- Hinge pin for both ends of an actuator: 2 per unit, 600 a year.
- Each bracket has two ears with reamed 16 mm holes, 62 mm over their outer faces and 22 mm apart inside.
- Between the ears sits either a steel ball, 21 mm wide, or a bronze bush, 20 mm long. Both have a 16 mm bore.
- Load: 2,066 N at peak across the middle, reversing, with slow swinging through small angles.
- A dealer must be able to draw it sideways while the bracket stays bolted down, using only common pliers. It must not work out under vibration.
- Dry hall with paper dust.

A plain pin with a circlip at each end can be drawn to either side, once the clip at the opposite end is off. It is turned from bright C45 bar, ground centreless to 15.96 mm for a sliding fit, and blackened.

Strength is no problem. If I take the load at the middle and the supports at the ears' centres, 42 mm apart, bending is 2,066 x 42 / 4 = 21.7 N m, or 54 MPa. Shear is 2,066 / (2 x 200) = 5 MPa. The bores set the diameter.

The grooves are 15.2 mm across and 1.1 mm wide, for standard 16 x 1 mm circlips. They lie 0.3 mm outside the ears, so the pin floats a little and the clips go on without force. The length of 73 mm leaves 4.1 mm beyond each groove. The 1 mm chamfers lead the pin through the ears.

The model, in CadQuery:

```python
"""Pivot pin. It floats between its circlips, and can be drawn while the bracket is bolted down."""

import cadquery as cq

SLIP = 0.04
PIN_D = 16
PIN_L = 73
EARS_W = 62
CLIP_GROOVE_D = 15.2
CLIP_GROOVE_W = 1.1
CLIP_PLAY = 0.3
END_CHAMFER = 1


def groove(groove_d, start, width):
    """The ring to cut away for a circlip groove."""
    return (
        cq.Workplane("XY", origin=(0, 0, start))
        .circle(PIN_D)
        .circle(groove_d / 2)
        .extrude(width)
    )


groove_start = (PIN_L - EARS_W) / 2 - CLIP_GROOVE_W - CLIP_PLAY

result = (
    cq.Workplane("XY")
    .circle((PIN_D - SLIP) / 2)
    .extrude(PIN_L)
    .faces("<Z or >Z")
    .edges()
    .chamfer(END_CHAMFER)
    .cut(groove(CLIP_GROOVE_D, groove_start, CLIP_GROOVE_W))
    .cut(groove(CLIP_GROOVE_D, PIN_L - groove_start - CLIP_GROOVE_W, CLIP_GROOVE_W))
)
```
